- Hinge pin for the middle joint of a robot finger.
- The fork is 12 mm over its cheeks, each 1.75 mm of nylon, with holes of 2.98 mm that grip the pin.
- Between them an 8 mm tongue with a 3.07 mm hole swings through 90°.
- Load: about 45 N across the pin, from the tongue.
- The fork's thin cheeks must not spread, and a technician has to get the pin out to change a fingertip.
- There is 8 mm of free space to the next finger.
- Fifty a year, dry indoor use with a little grease.

Cheeks of only 1.75 mm give a plain pressed pin little to hold on to, and nothing to stop them spreading. So this pin has a head at one end and a groove for a standard E-clip at the other; pull the clip and the pin can be pushed out.

The shank is 3 mm. Carried at the middle of each cheek and loaded over the tongue, it sees 45 / 2 x 3.1 = 70 N mm, which is 26 MPa in a 3 mm round.

From head to groove it measures 12.3 mm, so the 12 mm fork fits between head and clip without being squeezed. The groove is 0.65 mm wide and 2.3 mm at its floor, with 0.8 mm of pin beyond it. The head is 6 mm across and 1.2 mm thick. At 15 mm overall, the pin stays well within the free space. To come out, though, it needs about 15 mm beside the fork, and there is only 8 mm: first curl the fingers next to it out of the way, as each bends on its own.

It is turned from 303 stainless bar, with a small chamfer to lead it into the nylon.

The part in CadQuery (millimetres):

```python
"""Pivot pin."""

import cadquery as cq

LEAD_IN = 0.3
FINGER_W = 12
PIVOT_D = 3
PIVOT_HEAD_D, PIVOT_HEAD_H, PIVOT_BEVEL, PIVOT_GRIP, PIVOT_END = 6, 1.2, 0.4, FINGER_W + 0.3, 0.8
CLIP_GROOVE = 0.65
PIVOT_GROOVE = 2.3

result = (
    cq.Workplane("XY")
    .circle(PIVOT_D / 2)
    .extrude(PIVOT_GRIP + CLIP_GROOVE + PIVOT_END)
    .faces(">Z")
    .chamfer(LEAD_IN)
)

# the head, below z = 0
head = (
    cq.Workplane("XY")
    .circle(PIVOT_HEAD_D / 2)
    .extrude(-PIVOT_HEAD_H)
    .faces("<Z")
    .chamfer(PIVOT_BEVEL)
)

# the groove for a DIN 6799 clip
groove = (
    cq.Workplane("XY", origin=(0, 0, PIVOT_GRIP))
    .circle(PIVOT_HEAD_D / 2)
    .circle(PIVOT_GROOVE / 2)
    .extrude(CLIP_GROOVE)
)

result = result.union(head).cut(groove)
```
